A hip crank turns inside a case, and beside its thin web this piece must fill it out to a smooth drum of 56 mm radius, so no finger finds a pocket. Angles run about the pivot from the crank's link pin, which lies 45 mm out; heights are from the crank's middle plane. The web, 5 mm high, runs from −14° to a straight step, where the crank rises to 16 mm. The step isn't radial: its line passes 12.9 mm from the pivot, so it stands at 48° at 70 mm radius, at 45° at the rim and at 31° at 28 mm. A link with a 19 mm eye swings on the pin between 5.2 and 8.2 mm; the pin ends at 8.5 mm, and the case wall is at 17 mm. The web has 3.4 mm holes at 38 mm, 27° and at 49 mm, 34°, with pilot holes for 2.9 mm screws beyond. At full extension, with the pin 29 mm across and 34 mm up from the pivot, a fixed rail, reaching in from the case wall to a height of 9 mm, stands between 21 and 33 mm across, from 20.7 mm up. At every angle of the hip the case's round wall, or a shutter that the crank draws out of it, covers the rim up to −1.5°. 200 a year.

It carries no drive load, only a finger's push, and its shape follows a link, a web and a rail. Printed nylon gives that shape without tools.

The piece is a part of a ring from 28 to 56 mm radius, and its top is at 16 mm, level with the crank and 1 mm from the case. From 17° on it stands on the web; there its foot is nearly 4 mm clear of the link's eye. Ahead of that it laps over the link at 8.8 mm, 0.6 mm above it.

The rail would strike its leading part at full extension, so that part is cut away, 1.5 mm clear of the rail's side and of its end. The cut goes out through the rim, which begins only at −2°; the case's wall and the shutter keep fingers out of the gap before it. This bares the pin's end, but nearly 4 mm of the eye's edge stays covered, so the link can't walk off its pin. The far end stops a few tenths short of the crank's thick part. Two 3.2 mm holes take the screws, whose heads lie in recesses 3 mm deep, below the running face.

The model, in CadQuery:

```python
"""Hip guard A."""

import math
import cadquery as cq

HIP_RANGE = (-20, 135)
CRANK_R, SLIDE_X, RAIL_X = 45, 48, 27
CRANK_START = 40  # the crank pin's angle from Y at full extension
TILT = 18  # of the screw against torso
LINK, NUT_RISE = 80, 0
NEEDLE_HALF = 5
SECTOR_R = 56
SECTOR_HALF = 16
NECK_R = 28
WEB_SPAN = (-14, 48)  # from the crank's pin: here the crank is a web between the links, with a guard on each side
GUARD_Z, GUARD_FOOT = 8.8, 17  # a guard stands on the web from this angle on, and bridges the link before it
GUARD_BOLTS = [(38, 27), (49, 34)]  # radius, angle from the pin
NUT_Y = (-7, 33)
RAIL_L = 175
PAD_T, OVERRUN = 2, 0.5  # thin stops of 95 Shore A
BLOCK_H = 28


def sin(degrees):
    return math.sin(math.radians(degrees))


def cos(degrees):
    return math.cos(math.radians(degrees))


def polar(radius, angle):
    """A place in a drive, by its angle from Y toward X."""
    return radius * sin(angle), radius * cos(angle)


def crank_angle(flexion):
    return CRANK_START + flexion - HIP_RANGE[0]


def slide_y(flexion):
    """Where the carrier's link pin stands along the screw."""
    x, y = polar(CRANK_R, crank_angle(flexion))
    return y + math.sqrt(LINK ** 2 - (SLIDE_X - x) ** 2)


HEAD = round(slide_y(HIP_RANGE[0]) + NUT_RISE + NUT_Y[1] + OVERRUN + PAD_T, 1)  # the bearing block's underside
TOP = HEAD + BLOCK_H
RAIL_OVER = 20  # the hip's rail ends under its cap
RAIL_Y = TOP + RAIL_OVER - RAIL_L
PIN_ANGLE = crank_angle(0) + TILT  # on a crank whose limb points to -Y


def sector(inner, outer, start, end, low, high):
    """A part of a ring in a drive, between two angles from Y toward X and two heights."""
    middle = (start + end) / 2
    return (
        cq.Workplane("XY", origin=(0, 0, low))
        .moveTo(*polar(inner, start))
        .lineTo(*polar(outer, start))
        .threePointArc(polar(outer, middle), polar(outer, end))
        .lineTo(*polar(inner, end))
        .threePointArc(polar(inner, middle), polar(inner, start))
        .close()
        .extrude(high - low)
    )


def guard_screws():
    return [polar(radius, PIN_ANGLE + angle) for radius, angle in GUARD_BOLTS]


def guard_blank():
    """Fills the crank out to a smooth drum, but for the link's slot, and keeps the link on its pin."""
    angle, (lead, step) = PIN_ANGLE, WEB_SPAN
    guard = sector(NECK_R, SECTOR_R, angle + lead, angle + step, GUARD_Z, SECTOR_HALF).union(
        sector(NECK_R, SECTOR_R, angle + GUARD_FOOT, angle + step, NEEDLE_HALF, GUARD_Z)
    )

    # the end face runs tangent to a circle of radius 13.3 round the crank's axis
    edge = angle + step - 0.3
    tangent = edge - math.degrees(math.acos(13.3 / 70))
    limb_side = (
        cq.Workplane("XY")
        .polyline([(0, 0), polar(70, angle + step + 40), polar(70, edge), polar(13.3, tangent)])
        .close()
        .extrude(SECTOR_HALF)
    )

    # it stops short of the rail
    rail_side = (
        cq.Workplane("XY")
        .box(RAIL_X + 7.5, 70 - (RAIL_Y - 1.5), SECTOR_HALF, centered=False)
        .edges("|Z")
        .fillet(1)
        .translate((0, RAIL_Y - 1.5, 0))
        .rotate((0, 0, 0), (0, 0, 1), CRANK_START - PIN_ANGLE)
    )
    return guard.cut(limb_side).cut(rail_side)


guard = (
    guard_blank()
    .faces(">Z")
    .workplane(origin=(0, 0, 0))
    .pushPoints(guard_screws())
    .cboreHole(3.2, 6.2, 3)
)

result = guard
```
